A hook 20 mm wide on a 1.5 mm steel lever is bent down square by this upper tool, over a fixed anvil with a 1.5 mm radius. Left alone it would spring back 1.4° or more, so the tool must also set the bend at the bottom of the stroke.

Measure outward from the bend line, and down from the backing plate that the tool bears on. The anvil's face is 1.5 mm out. A supporting face stands opposite, 19.08 mm out, and takes the tool's side thrust of about 10 kN. The slot between them runs from -15 to +18 mm along the line. In the shut die the sheet's underside is 68 mm down, and the tool goes 7 mm further. It hangs in a 25 mm punch plate. The strip is oiled. One is wanted each year.

Two faces decide the thickness. The wiping face stands 3.05 mm out, the radius plus the sheet plus 0.05 mm, and the back stands 0.03 mm from the support. That leaves 16 mm of steel. The tool is 28 mm wide, which covers the hook and fits the slot, and 75 mm long.

To set the bend, a 45° shoulder stands 2 mm out above the wiping land. At the bottom of the stroke it coins the outside of the bend 0.2 mm deep, which works against springback. The wedge force this makes passes through the tool into the support.

A 2 mm radius leads the nose over the sheet, and a 1 mm radius leads the back onto its support. A head 5 mm thick and 2 mm out, at the back, hangs the tool in its plate.

The steel is D2. Nose, land and shoulder are wire cut as one profile after hardening, so they keep their distances.

CAD program (FreeCAD, mm):

```python
"""Hook wiper. z = 0 bears on the backing plate, and the tool hangs down from it. x points outward; the bend line lies at x = -11.05."""

import math
import FreeCAD as App
import Part
from FreeCAD import Vector

SHOE_T = 50
UNDERCUT_W, UNDERCUT, UNDERCUT_R = 2, 0.4, 0.5  # width, depth and radius of the groove that a grinding wheel runs out in
PARALLEL_H = 100
STRIP_T = 1.5
PITCH = 108
BEND_R = 1.5
EDGE_R = 1.5  # upright corners of the steel that give no radius of their own
HEAD_OUT = 2
HEAD_R = 0.8
HEAD_INSET = 4
HEEL_LEAD = 1
BENDS = {  # station, middle of the bend line, way the flange points, degrees down, thickness and width of the steel
    "tip": (7, (24.5, 1.5), 117, 90, 10, 35),
    "eye": (8, (37.5, -34.5), 210, 90, 16, 22),
    "finger": (8, (49.5, -55.3), 210, -90, 20, 20),
    "toe": (8, (94, -107.5), 180, 90, 25, 27),
    "ear": (9, (52, 86), 180, 90, 14, 22),
    "arm": (9, (71, -68), 90, 90, 20, 28),
    "hook": (10, (38, 111), 180, 90, 16, 28),
}
HEAD_BENDS = ("ear", "hook")  # these lie on the lever's head, which is set down by JOGGLE_DROP
WIPE_DEPTH, WIPE_GAP, WIPE_NOSE = 7, 0.05, 2
COIN_REACH, COIN_DEPTH = 2, 0.2
HEELED = ("tip", "toe", "ear", "hook")
JOGGLE_DROP = 6
SUB_T = 32
DIE_T = 35
PUNCH_L = 63
PUNCH_ENTRY = 1
HEAD_T = 5
PAD_TRAVEL = 8
SHOE_TOP = PARALLEL_H + SHOE_T
SUB_TOP = SHOE_TOP + SUB_T
DIE_FACE = SUB_TOP + DIE_T
BACKING_Z = DIE_FACE - PUNCH_ENTRY + PUNCH_L


def rectangle(x0, x1, y0, y1):
    return [(x0, y0), (x1, y0), (x1, y1), (x0, y1)]


def side_angle(outline, k):
    (x0, y0, *_), (x1, y1, *_) = outline[k], outline[(k + 1) % len(outline)]
    return math.degrees(math.atan2(y1 - y0, x1 - x0))


def beside_side(outline, k, along, out=0):
    """The point that lies so far along the side from corner k of an anticlockwise outline, and so far outside it."""
    (x, y, *_), way = outline[k], math.radians(side_angle(outline, k))
    return (x + along * math.cos(way) + out * math.sin(way), y + along * math.sin(way) - out * math.cos(way))


def with_heads(outline, heads):
    corners = []
    for k, corner in enumerate(outline):
        spans = [rectangle(0, HEAD_OUT, start, end) for side, start, end in heads if side == k]
        corners += [corner, *[(*beside_side(outline, k, along, out), HEAD_R) for span in spans for out, along in span]]
    return corners


def steel_heads(name):
    """A wiping steel has one head, at its back."""
    return [(1, HEAD_INSET, BENDS[name][5] - HEAD_INSET)]


def shoulder_reach(name):
    """How far a steel stands out over its wiping face; the finger steel is plain."""
    return COIN_REACH * (BENDS[name][3] > 0)


def profile(corners, radius=0):
    """The face inside corners (x, y) or (x, y, radius)."""
    points = [Vector(c[0], c[1], 0) for c in corners]
    bends = []  # start, middle and end of the arc at each corner
    for k, corner in enumerate(corners):
        p, r = points[k], (*corner, radius)[2]
        if not r:
            bends.append((p, p, p))
            continue
        back = (points[k - 1] - p).normalize()
        ahead = (points[(k + 1) % len(points)] - p).normalize()
        half = back.getAngle(ahead) / 2
        reach = r / math.tan(half)
        inward = (back + ahead).normalize()
        bends.append((p + back * reach, p + inward * (r / math.sin(half) - r), p + ahead * reach))
    edges = []
    for k, (start, middle, end) in enumerate(bends):
        edges.append(Part.LineSegment(bends[k - 1][2], start).toShape())
        if (end - start).Length > 0:
            edges.append(Part.Arc(start, middle, end).toShape())
    return Part.Face(Part.Wire(edges))


def bar_along_y(section):
    """The bar that has this section in (x, z)."""
    face = profile(section).rotated(Vector(0, 0, 0), Vector(1, 0, 0), 90)
    return face.translated(Vector(0, -PITCH, 0)).extrude(Vector(0, 2 * PITCH, 0))


def under_head(length):
    """What is cut from under a head, in (out from the side, z), with an undercut at the root."""
    far, groove = 2 * HEAD_OUT, -HEAD_T - UNDERCUT_W
    return [(far, -HEAD_T), (-UNDERCUT, -HEAD_T, UNDERCUT_R), (-UNDERCUT, groove + UNDERCUT, UNDERCUT_R), (0, groove), (0, -length - 1), (far, -length - 1)]


def headed_prism(outline, heads, length):
    prism = profile(with_heads(outline, heads), EDGE_R).translated(Vector(0, 0, -length)).extrude(Vector(0, 0, length))
    for k, *_ in heads:
        waste = bar_along_y(under_head(length))
        waste = waste.rotated(Vector(0, 0, 0), Vector(0, 0, 1), side_angle(outline, k) - 90)
        prism = prism.cut(waste.translated(Vector(outline[k][0], outline[k][1], 0)))
    return prism


def wipe_length(name):
    if BENDS[name][3] < 0:  # it stands in the lower die and wipes upward
        return SUB_T + DIE_T + PAD_TRAVEL
    return BACKING_Z - DIE_FACE + WIPE_DEPTH + JOGGLE_DROP * (name in HEAD_BENDS)


def wipe_section(name):
    thick, wide = BENDS[name][4:]
    return rectangle(-thick / 2 - shoulder_reach(name), thick / 2, -wide / 2, wide / 2)


def corner_waste(x, z, radius, way):
    """What a radius takes from the lower corner of a steel that lies that way along x from it, in (x, z)."""
    far = radius + 1
    return [(x, z, radius), (x + way * far, z), (x + way * far, z - far), (x - way * far, z - far), (x - way * far, z + far), (x, z + far)]


def nose_waste(name):
    return corner_waste(-BENDS[name][4] / 2, -wipe_length(name), WIPE_NOSE, 1)


def shoulder_waste(name):
    """What lies before a wiper's nose and land, under its coining shoulder, in (x, z)."""
    land, end, out = -BENDS[name][4] / 2, -wipe_length(name), COIN_REACH + 1
    centre = end + WIPE_DEPTH - BEND_R  # of the bend, in the shut die
    root = centre + (BEND_R + STRIP_T - COIN_DEPTH) * math.sqrt(2) - (BEND_R + STRIP_T + WIPE_GAP)
    return [*nose_waste(name)[:4], (land - out, root + out), (land, root, UNDERCUT_R)]


def wipe_wastes(name):
    """Before the wiping face, and for the radius that leads a wiper's back onto its heel."""
    lead = corner_waste(BENDS[name][4] / 2, -wipe_length(name), HEEL_LEAD, -1)
    return [shoulder_waste(name) if shoulder_reach(name) else nose_waste(name)] + [lead] * (name in HEELED)


name = "hook"

steel = headed_prism(wipe_section(name), steel_heads(name), wipe_length(name))
for waste in wipe_wastes(name):
    steel = steel.cut(bar_along_y(waste))

result = steel.removeSplitter()
Part.show(result)
```
